- Finds a hole in the busway housing before any contact touches, and so places a plug-in unit as the fitter lifts it on.
- Datum: back face of the unit's box; distances run toward the busway.
- It stands on a 4 mm steel bracket with a 9.2 mm hole, whose outer face is at 26 mm.
- The busway housing ends at 43 mm. The pin must end 30.2 ± 1.6 mm beyond that.
- The busway's hole is made for a 12 mm pin.
- The fitter may rest the unit on the tip: 28.2 kg with its fuses, so 277 N sideways.
- The joint to the bracket is never undone.
- Quantity: 1,500 a year, for indoor use.

Length follows from the chain: 43 + 30.2 - 26 = 47.2 mm from the bracket to the tip. The body is 12 mm across to suit the hole. A 3 mm chamfer leaves a 6 mm end, which forgives a few millimetres of aim overhead.

A 9 mm tail goes through the bracket and is spun over to a 12 mm head, 1.5 mm high. The shoulder above it sets the length, so the riveting does not disturb the tolerance.

The tail is the weakest section. With the whole 277 N at the tip it sees 277 x 47.2 / 71.6 = 183 MPa, just over half the yield of S355, so it holds, and that steel rivets without cracking. The pin is turned from bar and zinc plated before it is set.

The part in CadQuery (millimetres):

```python
"""Alignment pin.

z = 0 is the shoulder, on the bracket's outer face, 26 mm from the back face of the box; z runs toward the busway.
"""

import cadquery as cq

LEVER = 4
HOUSING_DEPTH = 43
PIN_D = 12
PIN_TAIL = 9
PIN_SEAT = 26
PIN_BEYOND = 30.2
HEAD_H = 1.5

grip = LEVER
tail = PIN_TAIL
nose = 3

head = tail + 2 * HEAD_H
piece = (
    cq.Workplane("XY")
    .circle(PIN_D / 2)
    .extrude(HOUSING_DEPTH + PIN_BEYOND - PIN_SEAT)
    .faces(">Z")
    .edges()
    .chamfer(nose)
)
piece = piece.union(cq.Workplane("XY").circle(tail / 2).extrude(-grip))
piece = piece.union(
    cq.Workplane("XY").workplane(offset=-grip).circle(head / 2).extrude(-HEAD_H)
)

result = piece
```
